Round the foot of a robot's turning column, a tube of cables rolls back and forth, and this wall encloses it. Heights count from the base's underside, angles from straight ahead, anticlockwise. The wall stands on a ledge at 98 mm, round a skirt of 437 mm radius that has M8 threads at height 114, at 112°, 240°, 270° and 345°. It closes everything except −10° to 100°, where a separate door fits. Cables enter at 180° through 60 mm holes at heights 185 and 345. Two M8 screws at 220°, heights 146 and 452, hold cable ties inside, and a shelf for the tube is welded in at 437. The tube reaches 400 mm radius, a sliding stop block passes at 444, and the turning column's underside is at 568. It carries little load in a dusty, wet shop; 400 a year.

Only 7 mm lies between the skirt and the stop block, so the wall has to be thin and follow the circle. I use 3 mm S235 sheet with a 437 mm inside radius. It sits directly on the skirt and leaves 4 mm to the block. The curve itself makes it stiff enough.

All holes are laser-cut in the flat, then the sheet is rolled. The cable holes are 68 mm, 4 mm clear all round, so a sheet edge can't chafe the lines. The wall is 446 mm high and ends 24 mm under the column. It spans 100.1° to 349.9°, which leaves a gap of about 1.5 mm to the door at each end. The cut edges are broken by hand, and paint follows the welding of the shelf.

The part in CadQuery (millimetres):

```python
"""Drum."""

import math
import cadquery as cq

HAND_EDGE = 0.25
DRUM_R, DRUM_T, DRUM_Z, DRUM_TOP = 440, 3, 98, 544
DRUM_SPAN, DRUM_SCREWS, DRUM_SCREW_Z = (100.1, 349.9), (112, 240, 270, 345), 114
TIE_ANGLE = 220
TIE_Z = (146, 452)
ENTRY_D = 60
BOX_Z = (345, 185)  # heights of the two cable holes
CLEAR = {3: 3.4, 4: 4.5, 5: 5.5, 6: 6.6, 8: 9, 10: 11, 12: 13.5, 16: 17.5, 20: 22, 24: 26}


def polar(r, angle):
    return r * math.cos(math.radians(angle)), r * math.sin(math.radians(angle))


def radial(r, z, angle=0):
    """A plane that looks outward from the z axis, with its x along that axis."""
    return cq.Plane((*polar(r, angle), z), (0, 0, 1), (*polar(1, angle), 0))


DRUM_HOLES = [*((a, DRUM_SCREW_Z, CLEAR[8]) for a in DRUM_SCREWS), *((TIE_ANGLE, z, CLEAR[8]) for z in TIE_Z), *((180, z, ENTRY_D + 8) for z in BOX_Z)]  # angle, height and diameter
span = DRUM_SPAN
holes = DRUM_HOLES

shell = (
    cq.Workplane("XZ")
    .moveTo(DRUM_R - DRUM_T, DRUM_Z)
    .rect(DRUM_T, DRUM_TOP - DRUM_Z, centered=False)
    .revolve(span[1] - span[0], (0, 0), (0, 1))
    .edges()
    .chamfer(HAND_EDGE)
    .rotate((0, 0, 0), (0, 0, 1), span[0])
)

for a, z, d in holes:
    shell = shell.cut(cq.Workplane(radial(DRUM_R, z, a)).circle(d / 2).extrude(DRUM_T + 3, both=True))

result = shell
```
